Two of these hold a firefighting drone's water lance between the legs of its landing gear.

- The lance is a straight tube of 40 mm outside diameter. It must slide out forward for transport, and be gripped firmly in flight.
- Above it, square to it, runs a cross tube of 20 mm diameter with a 4 mm wall. The axes are 53 mm apart. The cross tube may be drilled, and its ends are free during assembly.
- The jet pushes the lance backward with up to 315 N. Assume that one hanger may have to take it all.
- The hanger must not turn on the cross tube.
- Outdoors, wet.
- 200 a year.

The grip has to open and close, while the joint to the cross tube stays put. So the lower end is a slit ring and the upper end a closed eye that is slid on from the tube's end.

The ring has a 40 mm bore and a 4 mm wall. A 2 mm slit runs down between two ears, and one M4 screw closes it: clear in one ear, threaded in the other. Loosen it and the lance slides out.

The 315 N acts 53 mm below the cross tube and twists the hanger with 16.7 N m. An M4 bolt through eye and tube stops that. Over the 20 mm tube it sees 835 N at each side, about 110 MPa in its core.

The part is 26 mm thick along the lance, which leaves 3 mm beside the tube's hole. Its outline is milled flat from 6061-T6 block, with 6 mm fillets where neck and ears meet the ring, and anodised.

CAD program (build123d, mm):

```python
"""Lance hanger. Slit clamp round the lance, which hangs from a cross tube.

The origin lies on the lance's axis, which is z; y points up. CROSS_Z and LANCE_Z are the axes' heights over the ground.
"""

import math
from build123d import *

CROSS_D = 20
CROSS_Z = 328
LANCE_Z = 275
BARREL_D = 40
HANGER_D, HANGER_T, HANGER_NECK, HANGER_EAR = 48, 26, 24, (20, 35)
CLEAR = {2.5: 2.9, 3: 3.4, 4: 4.5, 5: 5.5, 6: 6.6}
ON_BASE = (Align.CENTER, Align.CENTER, Align.MIN)
SUB = Mode.SUBTRACT

rise = CROSS_Z - LANCE_Z
with BuildPart() as hanger:
    with BuildSketch() as face:
        Circle(HANGER_D / 2)
        Rectangle(HANGER_NECK, rise + CROSS_D / 2 + 3, align=(Align.CENTER, Align.MIN))
        Rectangle(*HANGER_EAR, align=(Align.CENTER, Align.MAX))
        fillet([v for v in face.vertices() if abs(math.hypot(v.X, v.Y) - HANGER_D / 2) < 0.01 and abs(v.Y) > 1], 6)
        Circle(BARREL_D / 2, mode=SUB)
        Rectangle(2, HANGER_EAR[1], align=(Align.CENTER, Align.MAX), mode=SUB)
    extrude(amount=HANGER_T / 2, both=True)
    with Locations((0, rise, 0)):
        Cylinder(CROSS_D / 2 + 0.05, HANGER_D, rotation=(0, 90, 0), mode=SUB)
        Hole(CLEAR[4] / 2)
    with Locations((0, 5 - HANGER_EAR[1], 0)):
        Cylinder(2, HANGER_EAR[0], rotation=(0, 90, 0), mode=SUB)  # M4 in the far ear
        Cylinder(CLEAR[4] / 2, HANGER_EAR[0], rotation=(0, 90, 0), align=ON_BASE, mode=SUB)

result = hanger.part
```
